A rotary torque sensor must stand with its shaft 39 mm above the bottom of a channel in a floor plate, in line with shafts on both sides. Its body is 52 mm long and 28 mm wide, the shaft axis is 14 mm above its underside, and four M4 threads open downward on a 30 x 18 mm pattern; the channel runs across the shaft, is 42.1 mm wide, and has a 4 mm dowel standing 4 mm high below the sensor's centre. In assembly the sensor is lowered and then pushed 10 mm along the axis into a coupling. The shaft carries up to 0.4 N m from coupling to coupling; the body takes only the drag of its bearings, or the full torque if they seize. One is built a year.

The support has to set height and direction, since the couplings allow only a small offset. A solid 6061-T6 block is stiff and quick to mill. The seat lies 39 - 14 = 25 mm above the foot and is held to 0.04 mm.

Length and a reamed centre hole locate it: 42 mm in the 42.1 mm channel sets it square, and the dowel sets it sideways. Two lips 2 mm high, 28.1 mm apart, guide the sensor as it slides into the coupling and keep it parallel to the shaft. Seat, lips and dowel hole are cut in one set-up, so they agree.

Four 4.5 mm holes run right through, so long screws from under the floor clamp floor, riser and sensor together. In use they hold the body only against the drag of its bearings; if these seize, the 0.4 N m puts 400 / 18 = 22 N on the pair of screws along one side. The block is 34 mm wide, which leaves the lips almost 3 mm thick.

The model, in build123d:

```python
"""Sensor riser. The sensor slides between its two lips into the front coupling."""

from build123d import *

CLEAR = {2.5: 2.9, 3: 3.4, 4: 4.5, 5: 5.5, 6: 6.6}  # ISO 273 medium
DOWEL_D = 4
DOWEL_PLAY = 0.03  # in the piece that is set over a pin
AXIS_H = 38  # shaft axis over the floor plate's top
REGISTER, REGISTER_PLAY = 1, 0.1  # channels across the floor set the drive line's supports square, and a dowel in each sets them in line
SEAT_H = AXIS_H + REGISTER
SENSOR_W = 28
RISER_L, RISER_W, RISER_LIP, RISER_HOLES = 42, 34, 2, (30, 18)
RISER_H = SEAT_H - SENSOR_W / 2
DOWN = (0, 0, -1)
REAR = (1, 0, 0)
AWAY = (0, 1, 0)
ON_FLOOR = (Align.CENTER, Align.CENTER, Align.MIN)


def grid(dx, dy, x=0, y=0):
    """The corners of a dx by dy pattern about x, y."""
    return [(x + i * dx / 2, y + j * dy / 2) for j in (-1, 1) for i in (-1, 1)]


def seat(way, *point):
    """The place at a point of a face that looks that way."""
    return Plane(origin=point, x_dir=AWAY if way[0] else REAR, z_dir=way).location


def drilled(d, way, points, depth=None):
    """Plain holes into a face, through or to a depth."""
    with Locations(*[seat(way, *p) for p in points]):
        if depth:
            Cylinder(d / 2, depth, align=(Align.CENTER, Align.CENTER, Align.MAX), mode=Mode.SUBTRACT)
        else:
            Hole(d / 2)


with BuildPart() as riser:
    Box(RISER_L, RISER_W, RISER_H + RISER_LIP, align=ON_FLOOR)
    with Locations((0, 0, RISER_H)):
        Box(RISER_L, SENSOR_W + REGISTER_PLAY, RISER_LIP, align=ON_FLOOR, mode=Mode.SUBTRACT)
    drilled(CLEAR[4], DOWN, [(x, y, 0) for x, y in grid(*RISER_HOLES)])
    drilled(DOWEL_D + DOWEL_PLAY, DOWN, [(0, 0, 0)])

result = riser.part
```
